Where the 30 mm rod leaves a grab's hydraulic cylinder, one part has to guide it, seal it and stop the piston.
- Barrel, measured inward from its open end: M60 x 1.5 thread for 17 mm, relief to 21 mm, a cone to 26 mm, then a 55 mm bore. Outside it is 70 mm.
- A 2.5 mm oil hole enters the bore 47 mm in, and must stay open when the piston arrives.
- The piston lands on the part 51 mm in, with 47.5 kN.
- 200 bar inside; mud and wood dust outside.
- The cylinder works in a tine whose opening is 77 mm wide, so stay within 74 mm.
- The part must unscrew for new seals, though nothing can grip its rim in there.

Yearly need: 500.

Rod bore, seat and thread must share one axis, so I turn them, with all the grooves, in one chucking. C45 takes the piston's blows: 47.5 kN on about 690 mm² of nose is 69 MPa.

The nose is 46 mm across for its first 14 mm, so oil from the hole flows round it even with the piston against it. A 54.9 mm seat follows, with an O-ring groove 5.4 mm wide that also holds a back-up ring against 200 bar. Then come 14 mm of thread and a 70 mm flange that closes on the barrel's end. The thread sees about 36 MPa of shear.

Inside, the bore is 30.5 mm and never touches the rod. Two guide bands, 20 mm apart, carry it. The O-ring's groove lies between theirs, so no two cut into the same wall. The rod seal comes next, then a wiper whose mouth opens outward, where dirt can't pack. Two 6 mm holes in the face take a pin spanner.

The model, in build123d:

```python
"""Gland. z = 0 is the nose that the piston meets; z runs outward, and the barrel's open end is at z = 51."""

from collections import namedtuple
from build123d import *

LEAD_IN = 1
RELIEF_L = 3
BORE = 55
BARREL_D = 70
ROD_D = 30
STOP_D = 46
GLAND_THREAD_D = 60
GLAND_THREAD_L = 14
GLAND_NOSE_L, GLAND_SEAT_L, GLAND_FLANGE_T, GLAND_PLAY = 14, 20, 12, 0.1
GLAND_IN = GLAND_NOSE_L + GLAND_SEAT_L + GLAND_THREAD_L + RELIEF_L
GLAND_L = GLAND_IN + GLAND_FLANGE_T
SPANNER_HOLE_D, SPANNER_HOLE_R, SPANNER_HOLE_DEPTH = 6, 27, 6
SLIDE_GAP = 0.5
Groove = namedtuple("Groove", "at width d")
ROD_GUIDES = (Groove(6, 9.7, 35), Groove(26, 9.7, 35))      # ISO 10766
ROD_SEAL = Groove(43, 7, 38)
WIPER = Groove(56, 5, 38)
WIPER_MOUTH = 35.5
GLAND_RING = Groove(17, 5.4, 50.2)
LOW = (Align.CENTER, Align.CENTER, Align.MIN)


def rims(part, diameter, *heights):
    """The circular edges of one diameter at these heights."""
    return [e for e in part.edges().filter_by(GeomType.CIRCLE)
            if abs(2 * e.radius - diameter) < 1e-3 and any(abs(e.arc_center.Z - z) < 1e-3 for z in heights)]


def groove_section(groove, face_d):
    """Section of a seal groove in a face of that diameter, to revolve about z."""
    with BuildSketch(Plane.XZ) as section:
        with Locations(((groove.d + face_d) / 4, groove.at + groove.width / 2)):
            Rectangle(abs(groove.d - face_d) / 2, groove.width)
    return section.sketch


seat_d, thread_at = BORE - GLAND_PLAY, GLAND_NOSE_L + GLAND_SEAT_L
with BuildPart() as gland:
    Cylinder(STOP_D / 2, GLAND_L, align=LOW)
    for d, start, end in ((seat_d, GLAND_NOSE_L, GLAND_IN), (GLAND_THREAD_D, thread_at, GLAND_IN - RELIEF_L), (BARREL_D, GLAND_IN, GLAND_L)):
        with Locations((0, 0, start)):
            Cylinder(d / 2, end - start, align=LOW)
    Hole((ROD_D + SLIDE_GAP) / 2)
    chamfer(rims(gland, STOP_D, 0) + rims(gland, seat_d, GLAND_NOSE_L) + rims(gland, GLAND_THREAD_D, thread_at)
            + rims(gland, BARREL_D, GLAND_L) + rims(gland, ROD_D + SLIDE_GAP, 0), LEAD_IN)
    for groove in (*ROD_GUIDES, ROD_SEAL, WIPER):
        revolve(groove_section(groove, ROD_D), Axis.Z, mode=Mode.SUBTRACT)
    revolve(groove_section(GLAND_RING, BORE), Axis.Z, mode=Mode.SUBTRACT)
    with Locations((0, 0, GLAND_L)):
        Hole(WIPER_MOUTH / 2, GLAND_L - WIPER.at)
    with Locations((SPANNER_HOLE_R, 0, GLAND_L), (-SPANNER_HOLE_R, 0, GLAND_L)):
        Hole(SPANNER_HOLE_D / 2, SPANNER_HOLE_DEPTH)

result = gland.part
```
